- The lever under a drone's elevon, on which the servo's pushrod pulls.
- Datum: the hinge axis, with x aft and z up; mm.
- The ball stud's M2 thread passes through the lever at x 0, z −25.3, parallel to the hinge, with a nut behind it. The ball's centre, where the pushrod pulls, stands 4 off the lever's other face.
- The elevon's underside rises from z −10 at x 6 to z −8 at x 26. It has a slot from x 5.8 to 26.2, 2.7 wide, which is open up to z 0.2.
- The elevon swings 30° each way. The wing's lower skin ends 6 ahead of the hinge, at about z −11.
- The servo's stall pulls along the wing's chord, in both directions: with 31 N at neutral, which makes 0.77 N m on the elevon, and with 43 N at full travel.
- Any play here shows up as play in the controls.
- Outdoors, −10 to 35 °C; 60 °C in storage.
- 400 a year, for both wings.

The pull stays in one plane, 5.2 mm beside the middle of the lever, so a flat plate will do if it also stands the sideways bending from that offset. It is 2.4 mm thick and fills the slot with a tab 20 mm long and 8 to 10 mm deep, which leaves a thin glue line on each side.

The stud has to sit straight below the hinge, but the slot starts 6 mm behind it. The plate therefore leans forward as it goes down. Its front edge leaves the elevon at x 6, so even at 30° it swings clear below the edge of the wing's skin.

In its own plane the lever is loaded most just below the elevon, where it is 11.4 mm wide, measured square to its lean: at neutral, 31 N × 9.6 mm on a section of 11.4 × 2.4 mm gives 5.7 MPa. At full travel with the elevon up, the pull is greater and slants across the lever: 43 N × 13.3 mm makes 11 MPa.

The sideways bending is worse. With the elevon fully down, the pull runs nearly along the lever, and 43 N × 5.2 mm bends it across its thickness. Beside the nut, where it is 9 mm wide, that gives 26 MPa, and the pull itself adds 2 MPa. PETG printed flat yields at about 45 MPa, so the lever holds the servo's stall, but only by a factor of 1.6.

I print it in PETG, lying flat, so that the pull runs along the layers and not across them. The 2.05 mm hole is reamed, as a printed one would leave the stud loose. Being flat and symmetrical in thickness, one piece fits both wings.

CAD program (CadQuery, mm):

```python
"""Horn. Its origin lies on the hinge, with x aft."""

import math
import cadquery as cq

ROOT = 135
TIP = 778
ROOT_LEAD, LEAD_SWEEP, LEAD_CURVE = -7, 14, 88  # the leading edge falls back along a parabola
ROOT_TRAIL, TIP_TRAIL = 425, 355
THICKNESS, CAMBER, REFLEX = 0.1, 0.01, 0.68  # of the chord; the camber line crosses the chord at the hinge
TRAIL_THICK = 1.2
HINGE_ROOT, HINGE_TIP = 290, 273
HINGE_L = TIP - ROOT
HINGE_BORE = 2.05
SERVO_ALONG = 268
SERVO_FLOOR = -13.8
SERVO_W = 13
ARM_AT = 12.5
ARM_R = 18
HORN_T = 2.4
SERVO_Z = SERVO_FLOOR + SERVO_W / 2
HORN_R, HORN_ALONG, HORN_TAB = ARM_R - SERVO_Z, SERVO_ALONG + ARM_AT + HORN_T / 2, (6, 26)


def foil(t, chord, thick, camber):
    """Aft and up from the leading edge, for t from -1 (trailing edge, below) through 0 to 1 (above)."""
    u = t * t
    half = 1.45 * thick * t * (1 - u) * (1 - 0.35 * u) + TRAIL_THICK / 2 * t * u
    return cq.Vector(0, u * chord, half + 12 * camber * u * (1 - u) * (REFLEX - u))


def wing_station(x):
    """The leading point and the section's chord, thickness and camber."""
    s = (x - ROOT) / (TIP - ROOT)
    lead = ROOT_LEAD + LEAD_SWEEP * s + LEAD_CURVE * s * s
    chord = ROOT_TRAIL + (TIP_TRAIL - ROOT_TRAIL) * s - lead
    return cq.Vector(x, lead, 0), (chord, THICKNESS * chord, CAMBER * chord)


def wing_heights(x, y):
    """The lower and the upper skin's z."""
    lead, shape = wing_station(x)
    t = math.sqrt(max(y - lead.y, 0) / shape[0])
    return foil(-t, *shape).z, foil(t, *shape).z


def nose_radius(along):
    """The elevon's nose is as thick as the wing at the hinge."""
    root, tip = (wing_heights(x, y) for x, y in ((ROOT, HINGE_ROOT), (TIP, HINGE_TIP)))
    return ((root[1] - root[0]) * (1 - along / HINGE_L) + (tip[1] - tip[0]) * along / HINGE_L) / 2


skin = -nose_radius(HORN_ALONG)
outline = [
    (HORN_TAB[0], 0),
    (HORN_TAB[0], skin - 1),
    (-9, -HORN_R - 3.5),
    (2, -HORN_R - 3.5),
    (HORN_TAB[1], skin),
    (HORN_TAB[1], 0),
]
horn = (
    cq.Workplane("XZ")
    .polyline(outline)
    .close()
    .moveTo(0, -HORN_R)
    .circle(HINGE_BORE / 2)
    .extrude(HORN_T / 2, both=True)
    .edges("|Y")
    .edges("<Z")
    .fillet(3)
    .edges("|Y")
    .edges(">Z")
    .fillet(2)
)

result = horn
```
